The front bumper of a patrol robot has two horizontal arms at each side, one above the other. Their free tips need joining, so that nothing hooks between them. The arms are square steel tube, 16 x 16 x 1.5, with centre lines 80 mm apart; both are cut square and end in the same upright plane. Seen from above, they sweep back 40 degrees from straight across the robot.

Worst case: the robot drives against a pole that catches your piece halfway between the arms. The drive's peak of 120 N m on a 125 mm wheel radius gives 960 N. The bumper is coated as a whole after it is joined, then lives outdoors. The store keeps push-in plugs for 16 mm square tube with 1 to 2 mm wall. 120 pieces a year.

Using the arms' own tube, 16 x 16 x 1.5 in S235, gives each arm a face of its own width to be welded to. The flat of that face is 12 mm wide, between corners of 2 mm radius, so the welds down an arm's sides fill the grooves that these corners leave.

As a beam on supports 80 mm apart it sees 960 x 80 / 4 = 19,200 N mm. With its rounded corners the section's second moment is about 2,890 mm⁴, whichever way it bends. The tube is turned with the arms, so the push comes at 40 degrees to its faces and strains a corner most, 10.45 mm from the middle. The stress there is 19,200 x 10.45 / 2,890 = 69 MPa against a yield of 235.

The length is 80 + 16 = 96 mm, which ends flush with the top of the upper arm and the bottom of the lower one. Both ends are plain saw cuts. A mitre would only be needed if the tube turned a corner, and here the arms butt against its side. The ends stay open for coating and take the stock plugs afterwards.

The model, in build123d:

```python
"""Bumper end, drawn lying along x; on the robot it stands upright, with x = 0 at the bottom."""

import math
from build123d import *

RAIL = 16
RAIL_WALL = 1.5
RAIL_R = 2
RAIL_Z = (225, 305)
UP = (0, 0, 1)
LEFT = (1, 0, 0)
CUT = Mode.SUBTRACT


def tan(degrees):
    return math.tan(math.radians(degrees))


def outline(points):
    """A flat face through (u, v) or, at a rounded corner, (u, v, radius)."""
    face = Face(Wire.make_polygon([point[:2] for point in points]))
    face = face if face.normal_at().Z > 0 else Face(Wire.make_polygon([point[:2] for point in points[::-1]]))
    for u, v, *radius in points:
        if radius and radius[0]:
            face = face.fillet_2d(radius[0], [face.vertices().sort_by_distance((u, v, 0))[0]])
    return face


def across_x(face, x0, x1, mode=Mode.ADD):
    """Extrudes a (y, z) face from x0 to x1."""
    return extrude(Plane.YZ.offset(x0) * face, x1 - x0, dir=LEFT, mode=mode)


def across_z(face, z0, z1, mode=Mode.ADD):
    return extrude(Plane.XY.offset(z0) * face, z1 - z0, dir=UP, mode=mode)


def panel(w, h, r, about=(0, 0)):
    """A rectangle with round corners."""
    return outline([(about[0] + u * w / 2, about[1] + v * h / 2, r) for u, v in ((-1, -1), (1, -1), (1, 1), (-1, 1))])


def bumper_tube(length, start=0, end=0):
    """Square tube along x from 0. Its ends are mitred by the angles start and end; at 0 they are square."""
    across_x(panel(RAIL, RAIL, RAIL_R), -RAIL, length + RAIL)
    across_x(panel(RAIL - 2 * RAIL_WALL, RAIL - 2 * RAIL_WALL, RAIL_R - RAIL_WALL), -RAIL, length + RAIL, CUT)
    across_z(outline([(-RAIL * tan(start), -RAIL), (length - RAIL * tan(end), -RAIL), (length + RAIL * tan(end), RAIL), (RAIL * tan(start), RAIL)]), -RAIL, RAIL, Mode.INTERSECT)


with BuildPart() as end:
    bumper_tube(RAIL_Z[1] - RAIL_Z[0] + RAIL)

result = end.part
```
